Background: a right-angle reducer inside a robot's hull drives a track sprocket outside it. This part joins reducer to hull and carries the sprocket's shaft. Distances run outward from the reducer's face.

- Reducer: round face 100 mm across, spigot 70 mm across and 2.5 high, four M8 threads on an 85 mm circle.
- Hull: a 6 mm plate starts at 28.5 mm, with a 67 mm hole. The 2 mm skin behind it has a 66.4 mm hole, which sets the position. Both have screw holes that match the reducer's threads.
- Two bearings, 52 mm outside and 15 wide, at 9.5 and 59.5 mm, with a loose spacer between their outer rings. They must be held both ways without preload.
- A 32 x 47 x 7 shaft seal outside them.
- The turning sprocket hub starts at 89 mm.
- Sprocket load: 3.3 kN peak across the shaft, at 127 mm.
- Rain and mud outside; the hull is IP54.
- Make 120 a year.

Both bearings and the reducer's spigot must share one axis. The part is therefore turned, with the register and both 52 mm seats cut in one chucking. The register is 70.2 mm across and leaves the spigot 0.2 mm of play, so the shaft must centre the reducer, through its hollow output, before the screws are tightened. The bore runs straight through to a floor at 74.5 mm. A circlip groove at the reducer end closes it and leaves 0.45 mm of float, 0.15 mm of which is the clip's play in its groove.

A 104 mm flange sits between reducer and hull plate. Four 9 mm holes let the same screws clamp all three. The nose is 66 mm across and passes through the hull, located by the skin's hole. It ends at 85 mm, 4 mm short of the hub, with the seal's seat in its mouth. The nose is bedded in the skin's hole in flange sealant, which fills the 0.2 mm gap round it. Sealant between flange and plate would not do, since the plate is only stitch-welded to the skin and water could creep between them into the hull. Through open screw holes water would reach the same joint, so the screws' heads are bedded on the skin in the same sealant.

The bearings' middles lie at 17 and 67 mm, so at peak load the outer one takes 3.3 kN x 110 / 50 = 7.26 kN. At the flange this bends the nose with 7.26 kN x 38.5 mm = 280 N m. On a 66 mm tube with a 52 mm bore that is 16 MPa, so 6061-T6 is enough and saves weight against steel. It is anodised against mud and rain, with the seats masked.

CAD program (CadQuery, mm):

```python
"""Bearing housing. Flange sealant beds its nose and its screws' heads in the hull's skin. Z runs outward from the robot's middle plane, so the reducer's face lies at z = 180.5."""

import cadquery as cq

EDGE = 0.5  # lead-in chamfers
CLEAR = {3: 3.4, 4: 4.5, 5: 5.5, 6: 6.6, 8: 9, 10: 11, 12: 13.5}  # ISO 273 medium
DRIVE_SCREW = 8
TRACK_Y = 307.5
SKIN = 2
HULL_Y = 217
WALL_Y = HULL_Y - SKIN
DOUBLER = 6
DRUM_WIDE = 52
HUB_FLANGE = 12
HUB_Y = TRACK_Y - DRUM_WIDE / 2 - HUB_FLANGE
REDUCER_Y = 137
REDUCER_FACE = 43.5
REDUCER_CIRCLE = 85
REDUCER_SPIGOT = 70
REDUCER_SPIGOT_HIGH = 2.5
SHAFT_BEARING = (25, 33.6, 52, 15)  # 6205
SHAFT_CLIP = (55, 2, 2.15, 45)  # DIN 472 52
SEAL_D = 47
SEAL_WIDE = 7
HOUSING_LIP = 40
HOUSING_D, HOUSING_NOSE, HOUSING_END = 104, 66, HUB_Y - 4
HOUSING_Y = REDUCER_Y + REDUCER_FACE
INNER_BEARING_Y, OUTER_BEARING_Y, BEARING_FLOAT = 190, 240, 0.3

HOUSING_FLOOR = OUTER_BEARING_Y + SHAFT_BEARING[3]
CLIP_Y = INNER_BEARING_Y - BEARING_FLOAT
HOUSING_STEP = WALL_Y - DOUBLER
REGISTER = HOUSING_Y + REDUCER_SPIGOT_HIGH + 1
HOUSING_BORE = [(REDUCER_SPIGOT / 2 + 0.1 + EDGE, HOUSING_Y), (REDUCER_SPIGOT / 2 + 0.1, HOUSING_Y + EDGE), (REDUCER_SPIGOT / 2 + 0.1, REGISTER), (SHAFT_BEARING[2] / 2 + EDGE, REGISTER),
                (SHAFT_BEARING[2] / 2, REGISTER + EDGE), (SHAFT_BEARING[2] / 2, HOUSING_FLOOR), (HOUSING_LIP / 2, HOUSING_FLOOR)]
SEAL_BORE = [(SEAL_D / 2 + EDGE, HOUSING_END), (SEAL_D / 2, HOUSING_END - EDGE), (SEAL_D / 2, HOUSING_END - SEAL_WIDE), (HOUSING_LIP / 2, HOUSING_END - SEAL_WIDE)]
HOUSING_OUTSIDE = [(HOUSING_NOSE / 2 - 1, HOUSING_END), (HOUSING_NOSE / 2, HOUSING_END - 1), (HOUSING_NOSE / 2, HOUSING_STEP), (HOUSING_D / 2, HOUSING_STEP)]

clip_groove = cq.Workplane("XY", origin=(0, 0, CLIP_Y)).circle(SHAFT_CLIP[0] / 2).extrude(-SHAFT_CLIP[2])
screw_holes = (
    cq.Workplane("XY")
    .polarArray(REDUCER_CIRCLE / 2, 45, 360, 4)
    .circle(CLEAR[DRIVE_SCREW] / 2)
    .extrude(HOUSING_END)
)

housing = (
    cq.Workplane("XZ")
    .polyline(HOUSING_BORE + SEAL_BORE[::-1] + HOUSING_OUTSIDE + [(HOUSING_D / 2, HOUSING_Y)])
    .close()
    .revolve(360, (0, 0, 0), (0, 1, 0))
    .cut(clip_groove)
    .cut(screw_holes)
)

result = housing
```
